- A removable towing ball for a small barrow that pulls a 1,600 kg trailer on level concrete.
- The trailer's coupling takes a 50 mm ball to ISO 1103.
- The pin drops from above into two horizontal steel ears, each 8 thick with a 28.8 hole. From the top of the upper ear (datum) to the underside of the lower one is 92.
- The ball's centre must be 52 above the datum.
- Pull: 1,600 N, level, at the ball's centre.
- It comes out by hand, held by an R-clip of 4 mm wire under the lower ear.
- Outdoors, with grit in the coupling. 25 a year.

The pull bends the pin most where it enters the upper ear: 1,600 x 52 = 83 N m. On a 28 mm shank that is 39 MPa, so the ears' holes set the diameter, not strength. I use quenched and tempered 42CrMo4 because the ball rubs in a gritty coupling.

All of it is round, so it is turned in one piece from bar and zinc plated. A collar of 50 x 10 rests on the upper ear and carries the trailer's nose weight. The neck is also 28, blended by 4 mm into the collar and 3 mm into the ball, so the bending meets no sharp corner there. The ball has a small flat on top.

The shank is 110 long. Its 4.5 cross hole lies at 95, just under the lower ear, so the clip allows little lift. A 3 mm chamfer leads the pin into both ears.

The model, in FreeCAD:

```python
"""Ball pin. ISO 1103 ball on a drop-in pin. Origin: under the collar."""

import FreeCAD as App
import Part
from FreeCAD import Vector
from math import hypot, sqrt

EAR_SPAN = 92
BALL_D, BALL_NECK, BALL_RISE = 50, 28, 52  # ISO 1103 coupling ball; its centre over the upper ear
COLLAR_D, COLLAR_H, BALL_SHANK, BALL_SHANK_L, CLIP_WIRE = 50, 10, 28, 110, 4
BALL_HOLE_Z = -EAR_SPAN - 3

BALL_TOP, BALL_BLEND, COLLAR_BLEND = 23.5, 3, 4  # the ball's flat, from its centre; the blends at both ends of the neck


def ball_profile():
    """From the ball's flat down to the collar: (radius, z), with the radius of the arc that leads there; hollow arcs are negative."""
    r, neck, collar = BALL_D / 2, BALL_NECK / 2, COLLAR_D / 2
    drop, onto_ball = sqrt((r + BALL_BLEND) ** 2 - (neck + BALL_BLEND) ** 2), r / (r + BALL_BLEND)
    return [(sqrt(r * r - BALL_TOP ** 2), BALL_RISE + BALL_TOP), ((neck + BALL_BLEND) * onto_ball, BALL_RISE - drop * onto_ball, r),
            (neck, BALL_RISE - drop, -BALL_BLEND), (neck, COLLAR_H + COLLAR_BLEND), (neck + COLLAR_BLEND, COLLAR_H, -COLLAR_BLEND), (collar - 2, COLLAR_H), (collar, COLLAR_H - 2)]


def radius_arc(start, end, radius):
    """The shorter arc between two points of the XZ plane; it bulges to the left of its way if the radius is positive."""
    way = end - start
    chord = hypot(way.x, way.z)
    rise = abs(radius) - sqrt(radius ** 2 - chord ** 2 / 4)
    if radius < 0:
        rise = -rise
    middle = (start + end) * 0.5 + Vector(-way.z, 0, way.x) * (rise / chord)
    return Part.Arc(start, middle, end).toShape()


SHANK_PROFILE = [(BALL_SHANK / 2 - 3, -BALL_SHANK_L), (BALL_SHANK / 2, 3 - BALL_SHANK_L), (BALL_SHANK / 2, 0), (COLLAR_D / 2, 0), (COLLAR_D / 2, COLLAR_H - 2)]

head = ball_profile()
edges = []
for start, end in zip(head, head[1:]):
    a, b = Vector(start[0], 0, start[1]), Vector(end[0], 0, end[1])
    edges.append(radius_arc(a, b, end[2]) if end[2:] else Part.makeLine(a, b))
outline = [head[0], (0, BALL_RISE + BALL_TOP), (0, -BALL_SHANK_L)] + SHANK_PROFILE
edges += Part.makePolygon([Vector(x, 0, z) for x, z in reversed(outline)]).Edges
profile = Part.Face(Part.Wire(edges))
pin = profile.revolve(Vector(0, 0, 0), Vector(0, 0, 1), 360)

clip_hole = Part.makeCylinder((CLIP_WIRE + 0.5) / 2, 2 * BALL_SHANK, Vector(-BALL_SHANK, 0, BALL_HOLE_Z), Vector(1, 0, 0))
result = pin.cut(clip_hole)
Part.show(result)
```
